This robot link joins shoulder and elbow and houses the elbow's drive. x runs from the shoulder axis to the elbow, z outward from the inner face. At x 0 a Ø64 spindle head seats at z 2: Ø25 pilot, six M6 on a 52 circle, dowel at radius 26. At x 270 a Ø95 reducer seats at z 13: Ø74 body, twelve M3 on an 84 circle. Its 60 mm square motor, at x −145, hangs from a plate at z 60 (four M5, ±24 by ±52) down to z −38. A belt at z 77.5 joins them under a separate cover from z 69. Inside the shoulder, buffers at radius 49 stop the arm with 4.3 kN; two M6 buffers on the arm stop the forearm 133° either way. Two M8 × 1 sensors, a 72 × 52 board, a cable plug and a battery also need seats. The harness comes in from the shoulder at x 55, through a 30 × 12 slot with a rubber bush. A bridge over the elbow's pulley stands on three M4 on a 100 circle, and a 1.5 mm sheet band, held by four M3, closes the arm's end from x 226. Shoulder peak: 176 N m. Yearly: 200.

Milled from solid, a block of 575 × 164 × 126 mm would start at 32 kg. An open A356 trough, sand-cast over one core, needs only a pattern and a core box at 200 a year and leaves the drive open to the fitter.

Walls are 8 mm and the floor 6, with draft. Such a floor alone would let the shoulder's boss rock, so two 7 mm ribs, 36 mm each side of the axis, tie the boss to both walls. At the elbow the floor thickens to a deck, which leaves 10 mm under the reducer's flange. The side walls end at x 246, short of the elbow.

A well in the tail, 46 deep, takes the motor's lower end with 3 mm to spare. Four posts against the walls carry its plate.

Two cast dogs, 34 high, meet the shoulder's buffers, with thickened floor behind them. A lug on the inner face, near x 150, carries the forearm's buffers. Both axes' seats are bored in one set-up, which keeps them parallel.

CAD program (FreeCAD, mm):

```python
"""Upper arm."""

import FreeCAD as App
import Part
from FreeCAD import Vector
from math import asin, atan, atan2, cos, degrees, hypot, pi, radians, sin, sqrt, tan

UPPER_L = 270  # axis 2 to axis 3
ARM_SIDE = 208  # waist axis to the upper arm's inner face
ELBOW_GAP = 4  # between upper arm and forearm
SHOULDER_RANGE = 110
ELBOW_RANGE = 130
OVERRUN = 3  # degrees from the end of a range to its stop; the limit sensors of axes 1 to 3 are set to switch after the first of them
PITCH = {2: 0.4, 2.5: 0.45, 3: 0.5, 4: 0.7, 5: 0.8, 6: 1, 8: 1.25, 10: 1.5}
CLEAR = {2: 2.4, 2.5: 2.9, 3: 3.4, 4: 4.5, 5: 5.5, 6: 6.6, 8: 9, 10: 11}
SLIP = 0.02  # play of the dowel in its hole, on the diameter
DOWEL_D = 5


def polar(radius, angle):
    return radius * cos(radians(angle)), radius * sin(radians(angle))


def circle_of(diameter, count, start=0):
    return [polar(diameter / 2, start + 360 * k / count) for k in range(count)]


def mirrored(*points):
    return [(x, side * y) for x, y in points for side in (1, -1)]


def turned(points, angle):
    return [polar(hypot(x, y), degrees(atan2(y, x)) + angle) for x, y in points]


def beside(angle, along, aside):
    """The point so far along a ray from the origin, and so far to its left."""
    return turned([(along, aside)], angle)[0]


def corners_of(length, width, x=0):
    return mirrored((x + length / 2, width / 2), (x - length / 2, width / 2))


def pos(x, y, z=0):
    return App.Placement(Vector(x, y, z), App.Rotation())


def turn(angle):
    return App.Placement(Vector(), App.Rotation(Vector(0, 0, 1), angle))


ELBOW_UNIT = {"pcd": 84, "count": 12, "body": 74, "out_z": 19}
OUTPUT_PILOT = 2  # depth to which a link's recess centres on a hollow unit's output
ELBOW_BELT = {"pitch": 5, "teeth": 200, "small": 34, "large": 34}  # HTD 1000-5M-15; the pulleys' centres are under 8 pulley diameters apart, so one flanged pulley guides it
SENSOR_D = 8
BLOCK_EARS = 54
CLIP_REACH = 15.5


def pitch_radius(belt, teeth):
    return belt["pitch"] * teeth / (2 * pi)


def centres(belt):
    """The distance between a belt's two pulleys."""
    free = belt["pitch"] * (belt["teeth"] - (belt["small"] + belt["large"]) / 2)
    step = pitch_radius(belt, belt["large"] - belt["small"])
    return (free + sqrt(free**2 - 8 * step**2)) / 4


SPINDLE_L = 212
SPINDLE_HEAD_D = 64
SPINDLE_PCD = 52
SPINDLE_PILOT_D = 25
SPINDLE_BOLTS, SPINDLE_DOWEL = circle_of(SPINDLE_PCD, 6, 30), (SPINDLE_PCD / 2, 0)
LUG_HALF = 15
BOARD_HOLES = corners_of(64, 44)
BOLT_GRIP = 14  # under the heads of the M6 screws
WEB_Z = -2
DRAFT, CAST_FILLET = 1, 2.5  # on the sand castings: degrees, and the radius between floor and wall
ARM_ROWS = [(346, 55, 32), (-30, 82, 900), (-229, 73, 28)]  # along the arm, half width, corner radius
ARM_H, ARM_FLOOR, ARM_WALL, RIM_H, RIM_IN = 69, 6, 8, 11, 3.2
SPINDLE_SINK, ARM_BOSS_D = SPINDLE_L + WEB_Z - ARM_SIDE, 76
ARM_BOSS_TOP, SPOT_FACE = SPINDLE_SINK + BOLT_GRIP, 2
DOG_PADS, DOG_PAD_D, DOG_PAD_TOP = mirrored((54, 22)), 30, 16  # stiffen the floor behind the shoulder's dogs
ARM_HOLD, ARM_HOLD_D = (-52, 0), 9  # for a screw that holds the casting on the mill
ARM_WAY_X = 55
ARM_WAY_SIZE = (30, 12)
ARM_RIBS, ARM_RIB_T, ARM_RIB_H = (-72, 120), 7, 24
BOSS_RIB_X, BOSS_RIB_H, BOSS_WEB_W = 36, 34, 56  # two ribs tie the shoulder's boss to both walls, under the motor's leads
ELBOW_SEAT = ELBOW_UNIT["out_z"] - ELBOW_GAP - OUTPUT_PILOT
DECK_X, DECK_TOP, ELBOW_RECESS_D = 194, ELBOW_SEAT + 10, 97  # the deck carries the elbow reducer
ELBOW_BOLTS = circle_of(ELBOW_UNIT["pcd"], ELBOW_UNIT["count"], 15)
BAND_X, BAND_T, BAND_RUN_OUT, WALL_END = 226, 1.5, 4, 246
BAND_SCREWS = [(236, 8), (270, 17)]  # x and z, on each side
COVER_SCREW_X, COVER_SCREW_Z, COVER_TAIL_Y = 236, 75, 32
ELBOW_MOTOR_X, ELBOW_MOTOR_Z = UPPER_L - centres(ELBOW_BELT), 60
WELL_X, WELL_SIZE, WELL_R, WELL_DEPTH, WELL_WALL = -140, (92, 82), 16, 46, 5  # takes the elbow motor's brake and encoder
SLIDE_BOLTS, POST_W, POST_SEAT = corners_of(48, 104), 16, 4
LIMIT_R, ORIGIN_R, ORIGIN_SKEW = 56, 68, 15  # tracks of the elbow's sensors
ELBOW_SENSORS = [(UPPER_L + x, y) for x, y in (polar(ORIGIN_R, 180 + ORIGIN_SKEW), polar(LIMIT_R, 180))]
CELL_AT = (218, 33)  # on the deck
ARM_BOARD_X, ARM_BLOCK_X, ARM_BLOCK_Y, PAD_TOP = 160, 104, -21, 30
BRIDGE_SCREWS = circle_of(100, 3)
FORE_ROWS = [(116, 46.5, 4), (22, 55.5, 500), (-76, 46.5, 28)]
FORE_HALF = 39
FORE_COVER_T = 2
FORE_RIM = FORE_COVER_T - FORE_HALF
FORE_FRONT_STOCK = 3.5
BUFFER_D = 20
BUFFER_L = 25
BUFFER_STUD = 6
BUFFER_STUD_L = 8
LUG_LEVER = 49
DOG_H, DOG_GAP, DOG_X, DOG_ANGLE = 34, 14, (41, 66), 180 - LUG_HALF - SHOULDER_RANGE - OVERRUN
ARM_DOG = [*[(*beside(DOG_ANGLE, LUG_LEVER + side * (BUFFER_D / 2 + 1), -BUFFER_L), 3) for side in (-1, 1)],
           *[(x, DOG_GAP / 2, 3) for x in reversed(DOG_X)]]
ELBOW_STOP_X, ELBOW_STOP_Z, ELBOW_LUG_H, ELBOW_LUG_BACK = 85, -16, 28, (138, 15)
FLIP = App.Placement(Vector(), App.Rotation(Vector(1, 0, 0), 180))
ALONG_X = App.Placement(Vector(), App.Rotation(Vector(1, 1, 1), 120))  # a piece's z along a link's x, its x along the link's y


def on_side(x, z, inset, side):
    """A place on the upper arm's side near the elbow, with its own z pointing out."""
    (x0, y0, _), (x1, y1, _) = ARM_ROWS[:2]
    lean = atan((y1 - y0) / (x0 - x1))
    return pos(x, side * (y0 + (x0 - x) * tan(lean)), z) * turn(side * (90 - degrees(lean))) * ALONG_X * pos(0, 0, -inset)


def on_forearm(x, z, side=1):
    """A place on the forearm's drafted side, with its own z pointing out."""
    (x0, y0, _), (x1, y1, r1), (x2, y2, _) = FORE_ROWS
    front, back = atan((y1 - y0) / (x0 + FORE_FRONT_STOCK - x1)), atan((y1 - y2) / (x1 - x2))
    crown = r1 / cos((front + back) / 2)
    centre_x, centre_y = x1 - crown * sin((front - back) / 2), y1 - crown * cos((front - back) / 2)
    lean = min(asin((x - centre_x) / r1), front)
    y = centre_y + (r1 - (x - centre_x) * sin(lean)) / cos(lean) - (z - FORE_RIM) * tan(radians(DRAFT))
    return pos(x, side * y, z) * turn(side * (90 - degrees(lean))) * ALONG_X


ELBOW_LUG_SEATS = [pos(UPPER_L, 0, -ELBOW_GAP - FORE_HALF) * turn(side * (ELBOW_RANGE + OVERRUN))
                   * on_forearm(ELBOW_STOP_X, ELBOW_STOP_Z + ELBOW_GAP + FORE_HALF, side) * pos(0, 0, BUFFER_L) * FLIP for side in (1, -1)]
CELL_SEAT = pos(*CELL_AT, DECK_TOP) * turn(90)  # x toward the clip's screw


def cover_places(inset):
    tail = [pos(ARM_ROWS[-1][0] + inset, side * COVER_TAIL_Y, COVER_SCREW_Z) * turn(180) * ALONG_X for side in (1, -1)]
    return [on_side(COVER_SCREW_X, COVER_SCREW_Z, inset, side) for side in (1, -1)] + tail


def band_places(inset):
    return [on_side(x, z, inset, side) for x, z in BAND_SCREWS for side in (1, -1)]


def corner_rays(points):
    """Each corner with its radius, the directions back and on from it, and half the angle between them."""
    for before, (x, y, *size), after in zip(points[-1:] + points[:-1], points, points[1:] + points[:1]):
        corner = Vector(x, y, 0)
        back, on = [(Vector(p[0], p[1], 0) - corner).normalize() for p in (before, after)]
        yield corner, size[0] if size else 0, back, on, back.getAngle(on) / 2


def outline(points, z=0):
    """The wire round a list of corners at height z; a third number rounds a corner."""
    lift = Vector(0, 0, z)
    stops = []
    for corner, size, back, on, half in corner_rays(points):
        corner = corner + lift
        cut = size / tan(half)
        crown = corner + (back + on).normalize() * (size * (1 / sin(half) - 1)) if size > 0 else None
        stops.append((corner + back * cut, crown, corner + on * cut))
    edges = []
    for (start, crown, end), (following, _, _) in zip(stops, stops[1:] + stops[:1]):
        if crown is not None:
            edges.append(Part.Arc(start, crown, end).toShape())
        if (following - end).Length > 1e-6:
            edges.append(Part.LineSegment(end, following).toShape())
    return Part.Wire(edges)


def drawn_in(points, inset):
    """The corners of a convex outline, drawn in by inset all round."""
    moved = []
    for corner, size, back, on, half in corner_rays(points):
        corner = corner + (back + on).normalize() * (inset / sin(half))
        moved.append((corner.x, corner.y, size - inset if size else 0))
    return moved


def prism(points, z, height):
    return Part.Face(outline(points, z)).extrude(Vector(0, 0, height))


def tapered(points, z, height, taper):
    """A solid from an outline at z, up or down by height, drawn in by the taper."""
    far = drawn_in(points, abs(height) * tan(radians(taper)))
    return Part.makeLoft([outline(points, z), outline(far, z + height)], True, True)


def tapered_round(x, y, z, radius, height, taper):
    return Part.makeCone(radius, radius - height * tan(radians(taper)), height, Vector(x, y, z))


def edges_at(shape, z):
    return [e for e in shape.Edges if all(abs(v.Z - z) < 1e-5 for v in e.Vertexes)]


def tapped_hole(at, size, depth):
    """A blind thread at its major diameter, with two pitches of tap drill below it."""
    tip = 2 * PITCH[size]
    drill = Part.makeCylinder((size - PITCH[size]) / 2, tip, Vector(0, 0, -depth - tip))
    hole = Part.makeCylinder(size / 2, depth, Vector(0, 0, -depth)).fuse(drill)
    return hole.transformed(at.toMatrix())


def bore(at, diameter, depth, lead=0):
    """A plain hole downward from its place, with a lead-in."""
    r = diameter / 2
    hole = Part.makeCylinder(r, depth - lead, Vector(0, 0, -depth))
    if lead:
        hole = hole.fuse(Part.makeCone(r, r + lead, lead, Vector(0, 0, -lead)))
    return hole.transformed(at.toMatrix())


def level(z, points, frame=App.Placement()):
    """Places at height z of a frame."""
    return [frame * pos(x, y, z) for x, y in points]


def under(z, points, frame=App.Placement()):
    """The same, facing down."""
    return [at * FLIP for at in level(z, points, frame)]


def link_outline(rows, inset=0):
    """A link's corners from its rows, drawn in by inset all round."""
    (x0, y0, r0), (x1, y1, r1), (x2, y2, r2) = rows
    front, back = (y1 - y0) / (x0 - x1), (y1 - y2) / (x1 - x2)
    drop_front, drop_back = inset * hypot(1, front), inset * hypot(1, back)
    shift = (drop_back - drop_front) / (front + back)
    half = [(x0 - inset, y0 + inset * front - drop_front, max(r0 - inset, 3)),
            (x1 + shift, y1 - shift * front - drop_front, r1 - inset),
            (x2 + inset, y2 + inset * back - drop_back, r2 - inset)]
    return half + [(x, -y, r) for x, y, r in half[::-1]]


def slab(x0, x1, y0, y1, r=0):
    return [(x0, y0, r), (x1, y0, r), (x1, y1, r), (x0, y1, r)]


def drafted(height):
    return height * tan(radians(DRAFT))


def symmetric(half):
    """An outline from the corners of its upper half."""
    return half + [(x, -y, *size) for x, y, *size in reversed(half) if abs(y) > 1e-6]


BAND_ENDS = [on_side(BAND_X, 0, RIM_IN + BAND_T - BAND_RUN_OUT, side).Base for side in (1, -1)]
ARM_POSTS = [(ELBOW_MOTOR_X + x, y) for x, y in SLIDE_BOLTS]
ARM_BOARD_HOLES = [(ARM_BOARD_X + y, x) for x, y in BOARD_HOLES]
ARM_BLOCK_HOLES = [(x, ARM_BLOCK_Y + y) for x, y in mirrored((ARM_BLOCK_X, BLOCK_EARS / 2))]


def shoulder_boss():
    """The shoulder's boss and its web, ending inside the two ribs; the draft turns round the corners between boss and web."""
    low, high = ARM_FLOOR, ARM_BOSS_TOP + SPOT_FACE
    draw = (high - low) * tan(radians(2 * DRAFT))
    r, half = ARM_BOSS_D / 2, BOSS_WEB_W / 2
    angle = degrees(asin(half / r))
    origin, up = Vector(0, 0, 0), Vector(0, 0, 1)
    corner = Vector(*polar(r, angle), low)
    on_boss = Vector(*polar(r - draw, angle), high)
    on_web = Vector(corner.x, half - draw, high)
    between = Vector(corner.x, half, high) + Vector(*polar(draw, 225 + angle / 2), 0)
    end_low, end_high = Vector(BOSS_RIB_X, half, low), Vector(BOSS_RIB_X, half - draw, high)

    def across(p):
        return Vector(-p.x, p.y, p.z)

    def opposite(p):
        return Vector(-p.x, -p.y, p.z)

    def lid(edges):
        return Part.Face(Part.Wire(edges + [e.rotated(origin, up, 180) for e in edges]))

    flank = [end_low, corner, on_web, end_high, end_low]
    end = [across(end_low), across(end_high), opposite(end_high), opposite(end_low), across(end_low)]
    sides = [
        Part.Face(Part.makePolygon(flank)),
        Part.makeLine(corner, on_boss).revolve(corner, up, 90 - angle),
        Part.makeLine(corner, on_boss).revolve(origin, up, 180 - 2 * angle),
        Part.makeLine(across(corner), across(on_web)).revolve(across(corner), up, 90 - angle),
        Part.Face(Part.makePolygon([across(p) for p in flank])),
        Part.Face(Part.makePolygon(end)),
    ]
    sides += [face.rotated(origin, up, 180) for face in sides]
    bottom = lid([
        Part.makeLine(end_low, corner),
        Part.Arc(corner, Vector(0, r, low), across(corner)).toShape(),
        Part.makeLine(across(corner), across(end_low)),
        Part.makeLine(across(end_low), opposite(end_low)),
    ])
    top = lid([
        Part.makeLine(end_high, on_web),
        Part.Arc(on_web, between, on_boss).toShape(),
        Part.Arc(on_boss, Vector(0, r - draw, high), across(on_boss)).toShape(),
        Part.Arc(across(on_boss), across(between), across(on_web)).toShape(),
        Part.makeLine(across(on_web), across(end_high)),
        Part.makeLine(across(end_high), opposite(end_high)),
    ])
    return Part.Solid(Part.Shell(sides + [bottom, top]))


def arm_room():
    """The hollow of the upper arm, less its deck, boss, ribs and posts."""
    top, wide, nose = ARM_H + RIM_H + 1, ARM_ROWS[1][1], ARM_ROWS[0][0] + 1
    room = tapered(link_outline(ARM_ROWS, ARM_WALL - drafted(top - ARM_H)), top, ARM_FLOOR - top, DRAFT)
    room = room.makeFillet(CAST_FILLET, edges_at(room, ARM_FLOOR))

    standing = [tapered(slab(DECK_X, 2 * UPPER_L, -wide, wide), ARM_FLOOR, DECK_TOP - ARM_FLOOR, 2 * DRAFT), shoulder_boss()]
    for x in (BOSS_RIB_X, -BOSS_RIB_X):
        standing.append(tapered(slab(x - ARM_RIB_T / 2, x + ARM_RIB_T / 2, -wide, wide), ARM_FLOOR, BOSS_RIB_H - ARM_FLOOR, 2 * DRAFT))
    r = DOG_PAD_D / 2
    for x, y in DOG_PADS:
        pad = [(BOSS_RIB_X, y - r), (x + r, y - r, r), (x + r, y + r, r), (BOSS_RIB_X, y + r)]
        standing.append(tapered(pad, ARM_FLOOR, DOG_PAD_TOP - ARM_FLOOR, 2 * DRAFT))
    for x in ARM_RIBS:
        standing.append(tapered(slab(x - ARM_RIB_T / 2, x + ARM_RIB_T / 2, -wide, wide), ARM_FLOOR, ARM_RIB_H - ARM_FLOOR, 2 * DRAFT))
    for x, y in ARM_BOARD_HOLES + ARM_BLOCK_HOLES:
        standing.append(tapered_round(x, y, ARM_FLOOR, 6, PAD_TOP - ARM_FLOOR, 2 * DRAFT))
    r = POST_W / 2
    for x, y in ARM_POSTS:
        side = 1 if y > 0 else -1
        post = slab(x - r, x + r, y - side * r, side * (wide + r), r)
        standing.append(tapered(post, ARM_FLOOR, ELBOW_MOTOR_Z - POST_SEAT - ARM_FLOOR, 1.5 * DRAFT))
    for x, y in ARM_POSTS:
        standing.append(tapered_round(x, y, ELBOW_MOTOR_Z - POST_SEAT, r - 2, POST_SEAT, 2 * DRAFT))
    for solid in standing:
        room = room.cut(solid)

    length, width = WELL_SIZE[0] / 2 - WELL_WALL, WELL_SIZE[1] / 2 - WELL_WALL
    well = tapered(slab(WELL_X - length, WELL_X + length, -width, width, WELL_R - WELL_WALL),
                   ARM_FLOOR, WELL_WALL - WELL_DEPTH - ARM_FLOOR, 1.5 * DRAFT)
    # no wall stands round the elbow
    opening = [(WALL_END, DECK_TOP), (nose, DECK_TOP), (nose, top), (WALL_END - 2 * drafted(top - DECK_TOP), top), (WALL_END, DECK_TOP)]
    elbow = Part.Face(Part.makePolygon([Vector(x, -wide, z) for x, z in opening])).extrude(Vector(0, 2 * wide, 0))
    return room.fuse(well).fuse(elbow).removeSplitter()


def arm_outside():
    """The upper arm as one solid, with a well for the motor and the shoulder's two dogs; it is drafted from the cover's seam."""
    arm = tapered(link_outline(ARM_ROWS), ARM_H, -ARM_H, DRAFT)
    arm = arm.makeFillet(3, edges_at(arm, 0))
    rim = prism(link_outline(ARM_ROWS, RIM_IN), ARM_H, RIM_H)  # inside the rebate for the cover
    length, width = WELL_SIZE[0] / 2, WELL_SIZE[1] / 2
    well = tapered(slab(WELL_X - length, WELL_X + length, -width, width, WELL_R), 0, -WELL_DEPTH, 1.5 * DRAFT)
    well = well.makeFillet(WELL_WALL, edges_at(well, -WELL_DEPTH))
    arm = arm.fuse(rim).fuse(well)
    for side in (1, -1):
        arm = arm.fuse(tapered([(x, side * y, r) for x, y, r in ARM_DOG], 0, -DOG_H, 1.2 * DRAFT))
    return arm.removeSplitter()


def elbow_lug():
    """The outline of the lug that carries the elbow's buffers."""
    ends = sorted(((ELBOW_LUG_SEATS[0] * pos(side * (BUFFER_D / 2 + 2), 0)).Base for side in (1, -1)), key=lambda end: end.y)
    return symmetric([*[(end.x, end.y, 2) for end in ends], (*ELBOW_LUG_BACK, 4)])


wide = ARM_ROWS[1][1] + 1
arm = arm_outside().cut(arm_room())

# rebate for the elbow band
band = Part.makeBox(2 * UPPER_L - BAND_X, 2 * wide, ARM_H + RIM_H, Vector(BAND_X, -wide, 0))
arm = arm.cut(band.cut(prism(link_outline(ARM_ROWS, RIM_IN + BAND_T), 0, ARM_H + RIM_H)))
for end in BAND_ENDS:  # the cutter's run-out
    arm = arm.cut(Part.makeCylinder(BAND_RUN_OUT, ARM_H + RIM_H, end))

arm = arm.fuse(prism(elbow_lug(), -ELBOW_LUG_H, ELBOW_LUG_H)).removeSplitter()

way_l, way_w = ARM_WAY_SIZE[0] / 2, ARM_WAY_SIZE[1] / 2
elbow = pos(UPPER_L, 0)
holes = [
    bore(FLIP, SPINDLE_HEAD_D + 2, SPINDLE_SINK),
    bore(pos(0, 0, SPINDLE_SINK) * FLIP, SPINDLE_PILOT_D, BOLT_GRIP, lead=0.5),
    bore(pos(0, 0, ARM_BOSS_TOP + SPOT_FACE), SPINDLE_HEAD_D, SPOT_FACE),
    *[bore(at, CLEAR[6], BOLT_GRIP) for at in level(ARM_BOSS_TOP, SPINDLE_BOLTS)],
    bore(pos(*SPINDLE_DOWEL, ARM_BOSS_TOP), DOWEL_D + SLIP, BOLT_GRIP),
    *[bore(at, ARM_HOLD_D, ARM_FLOOR) for at in under(0, [ARM_HOLD])],
    *[tapped_hole(at, BUFFER_STUD, BUFFER_STUD_L + 1.5) for at in ELBOW_LUG_SEATS],
    prism(slab(ARM_WAY_X - way_l, ARM_WAY_X + way_l, -way_w, way_w, way_w), 0, ARM_FLOOR),
    bore(elbow * FLIP, ELBOW_RECESS_D, ELBOW_SEAT),
    bore(pos(UPPER_L, 0, ELBOW_SEAT) * FLIP, ELBOW_UNIT["body"], DECK_TOP - ELBOW_SEAT, lead=0.5),
    *[bore(at, 3, DECK_TOP - ELBOW_SEAT) for at in under(ELBOW_SEAT, ELBOW_BOLTS, elbow)],  # M3
    *[bore(at, SENSOR_D, DECK_TOP) for at in level(DECK_TOP, ELBOW_SENSORS)],  # M8 x 1
    *[tapped_hole(at, 4, 7.5) for at in level(DECK_TOP, BRIDGE_SCREWS, elbow)],
    tapped_hole(CELL_SEAT * pos(CLIP_REACH, 0), 5, 9),
    *[tapped_hole(at, 5, 11) for at in level(ELBOW_MOTOR_Z, ARM_POSTS)],
    *[tapped_hole(at, 3, 8) for at in level(PAD_TOP, ARM_BOARD_HOLES + ARM_BLOCK_HOLES)],
    *[tapped_hole(at, 3, 5.5) for at in band_places(RIM_IN + BAND_T)],
    *[bore(at, 3, ARM_WALL) for at in cover_places(RIM_IN)],  # M3
]
for hole in holes:
    arm = arm.cut(hole)

result = arm.removeSplitter()
Part.show(result)
```
